We need 200,000 rear covers a year for a quadcopter's small tilting camera; the cover closes the case, carries the whole camera on its tilt axis and keeps the module in place. Taking that axis as x and the lens direction as −y, the front cup meets the cover at y −1.2 mm, 17.4 x 9.5 mm outside with 1.4 mm corners and 1.1 mm walls. The body's cheeks stand from x ±9.4 to ±10.7 mm with slots 2.2 mm wide on the axis, and a rubber ring of 2 mm bore and 1 mm cord goes between each cheek and the case to hold the angle. The module's rear face is at y −3.4, and its 4 mm wide flex leaves at x 3.5, z 1. A thumb on the lens face can put 7.5 N on one side's support, and the cover must swing within 6 mm of the axis.

The cover's sides stand at x ±8.7 mm, which leaves 0.71 mm for each 1 mm ring, a squeeze of 29%. Half-discs on the sides fill the rear taper, so the rings press on flat faces.

Pins 2 mm across reach x ±11 mm, right through the cheeks. With 7.5 N acting 1.35 mm out, the stress is 7.5 × 1.35 / 0.785 = 13 MPa, well within ABS. The mould parts through the middle of the pins, so they need no slide.

A spigot 1.2 mm deep locates the cup. It stands only in the corners, which leaves the sides free inside. A slim post reaches forward to y −3.4 and holds the module against its seat. It stands at x −1.5, clear of the flex, which leaves through a slot 4.6 x 1.2 mm. The joint is cemented. The rear tapers in, so the farthest edge swings at 4.9 mm.

CAD program (CadQuery, mm):

```python
"""Camera back."""

import cadquery as cq

CAM_W = 17.4
CAM_H = 9.5
CAM_R = 1.4
CAM_SPLIT = -1.2
CAM_REAR = 3
TRUNNION_D = 2
TRUNNION_X = 11
CAM_WALL = 1.1
SENSOR_Y = (-6.2, -3.4)
FLEX_X = 3.5
RING_CORD = 1


def camera_section(y, inset=0.0):
    x, z = CAM_W / 2 - inset, CAM_H / 2 - inset
    corners = [cq.Vector(-x, y, -z), cq.Vector(x, y, -z), cq.Vector(x, y, z), cq.Vector(-x, y, z)]
    section = cq.Wire.makePolygon(corners, close=True)
    return section.fillet2D(max(CAM_R - inset, 0.4), section.Vertices())


def camera_block(rows):
    """A rounded box through (y, inset) rows."""
    return cq.Workplane(obj=cq.Solid.makeLoft([camera_section(y, inset) for y, inset in rows], True))


back = camera_block([(CAM_SPLIT, 0), (0.6, 0), (CAM_REAR, 1.4)])
back = back.union(
    camera_block([(CAM_SPLIT - 1.2, CAM_WALL + 0.25), (CAM_SPLIT - 0.9, CAM_WALL + 0.07), (CAM_SPLIT, CAM_WALL + 0.05)])
)
back = back.cut(camera_block([(CAM_SPLIT - 1.2, 2 * CAM_WALL), (CAM_REAR - CAM_WALL, 2 * CAM_WALL + 0.1)]))
hollow = camera_block([(CAM_SPLIT - 1.3, CAM_WALL - 0.03), (0.3, CAM_WALL), (CAM_REAR - CAM_WALL, CAM_WALL + 0.95)])
for wide, high in ((CAM_W - 6, CAM_H), (CAM_W, CAM_H - 6)):  # leaves the spigot only in the corners
    back = back.cut(hollow.intersect(cq.Workplane("XY").box(wide, 10, high)))

for side in (1, -1):
    trunnion = (
        cq.Workplane("YZ", origin=(side * (CAM_W / 2 - 0.5), 0, 0))
        .circle(TRUNNION_D / 2)
        .extrude(side * (TRUNNION_X - CAM_W / 2 + 0.5))
    )
    ring_r = TRUNNION_D / 2 + RING_CORD
    backing = (  # backs the friction ring
        cq.Workplane("YZ", origin=(side * CAM_W / 2, 0, 0))
        .moveTo(0, -ring_r)
        .threePointArc((ring_r, 0), (0, ring_r))
        .close()
        .extrude(-side * CAM_WALL)
    )
    back = back.union(trunnion).union(backing)

back = back.faces("<X or >X").edges().chamfer(0.3)
back = back.union(
    cq.Workplane(
        obj=cq.Solid.makeCone(
            0.7, 0.8, CAM_REAR - 0.5 - SENSOR_Y[1], cq.Vector(-1.5, SENSOR_Y[1], 0), cq.Vector(0, 1, 0)
        )
    )
)  # holds the module forward
back = back.cut(cq.Workplane("XY").box(4.6, 2.4, 1.2).translate((FLEX_X, CAM_REAR, 1)))

result = back
```
